Along each side of a cleanroom vehicle runs a recessed slot through which laser scanners look. Above it the cabinet overhangs, and its raw underside needs a trim that can be wiped.

On the vehicle's right side x counts forward and y outward from the vehicle's middle, z from the floor; the left side is the same, turned half round. The slot's back wall is 2 mm sheet steel with its face at y = 335, straight from x = -394 to 462; beyond both ends it slants inward at 45 degrees. The cabinet's underside is at z = 207 and its side panel's outer face at y = 375. The slot's floor is at z = 155, and the beam needs it open up to z = 178. A scanner at the rear corner reaches x = -447; the front corner's slant begins at x = 483.

Wall and trim are pushed in together from the side, under the cabinet. A hand may press on the edge with 100 N. 400 a year.

The trim must bridge 37 mm from the slot's wall to just inside the panel and hide what lies above. An angle does it, folded from 2 mm DC01 sheet: that welds to the steel wall and takes the same paint.

The flat leg lies at z = 181, clear of the beam. The upright leg rises 25 mm to z = 206, so 1 mm stays free when the part slides in under the cabinet. Its face is at y = 372, 3 mm behind the panel's, so the panel's edge covers the joint.

A hand on the edge bends the leg at the weld. Over a 100 mm width that is 100 x 37 / 67 = 55 MPa. In 1 mm sheet it would be about 220 MPa, and the edge could stay bent.

The band runs from x = -425 to 466. That keeps about 20 mm from the scanner and ends before the front corner.

So it runs past the wall's straight part, by 31 mm at the rear and 4 mm at the front. There a straight leg would have no weld and would leave a triangle open to the raw underside, 31 x 31 mm at the rear and 4 x 4 mm at the front. The flat leg therefore has an ear at each end that fills this triangle and is welded along the wall's slant.

At the tip of the rear ear the leg is 37 + 31 = 68 mm deep. Even if it were so deep under the whole hand, that would be 100 x 68 / 67, about 100 MPa, which the 2 mm sheet bears.

CAD program (FreeCAD, mm):

```python
"""Band, in its place on the vehicle's right side. Outward is -y here."""

import math
import FreeCAD as App
import Part
from FreeCAD import Vector

SHEET = 2
SLOT_Y = 335
SLOT_STRAIGHT = (-394, 462)  # beyond these the slot's wall slants inward at 45 degrees
BAND_LOW, BAND_X, BAND_Y = 181, (-425, 466), 372
CABINET_LOW = 207


def prism(edges, direction):
    return Part.Face(Part.Wire(edges)).extrude(direction)


def band(x, top, low, outer, inner, thickness):
    """The outline of a folded sheet at x: a wall at y = outer, and a flat leg at z = low that ends at y = inner."""
    r_in, r_out = thickness, 2 * thickness
    cy, cz = outer + r_out, low + r_out  # the bend's centre
    d = math.sqrt(0.5)

    a = Vector(x, outer, top)
    b = Vector(x, outer, cz)
    b_mid = Vector(x, cy - r_out * d, cz - r_out * d)
    c = Vector(x, cy, low)
    e = Vector(x, inner, low)
    f = Vector(x, inner, low + thickness)
    g = Vector(x, cy, low + thickness)
    g_mid = Vector(x, cy - r_in * d, cz - r_in * d)
    h = Vector(x, outer + thickness, cz)
    i = Vector(x, outer + thickness, top)

    return [
        Part.LineSegment(a, b).toShape(),
        Part.Arc(b, b_mid, c).toShape(),
        Part.LineSegment(c, e).toShape(),
        Part.LineSegment(e, f).toShape(),
        Part.LineSegment(f, g).toShape(),
        Part.Arc(g, g_mid, h).toShape(),
        Part.LineSegment(h, i).toShape(),
        Part.LineSegment(i, a).toShape(),
    ]


(x0, x1), (rear, front), y = BAND_X, SLOT_STRAIGHT, -SLOT_Y
folded = prism(band(x0, CABINET_LOW - 1, BAND_LOW, -BAND_Y, y, SHEET), Vector(x1 - x0, 0, 0))

# The flat leg's ears follow the wall's slants.
points = [(x0, y - 10), (x1, y - 10), (x1, y + x1 - front), (front, y), (rear, y), (x0, y + rear - x0)]
ears = prism(Part.makePolygon([Vector(px, py, BAND_LOW) for px, py in points + points[:1]]).Edges, Vector(0, 0, SHEET))

result = folded.fuse(ears).removeSplitter()
Part.show(result)
```
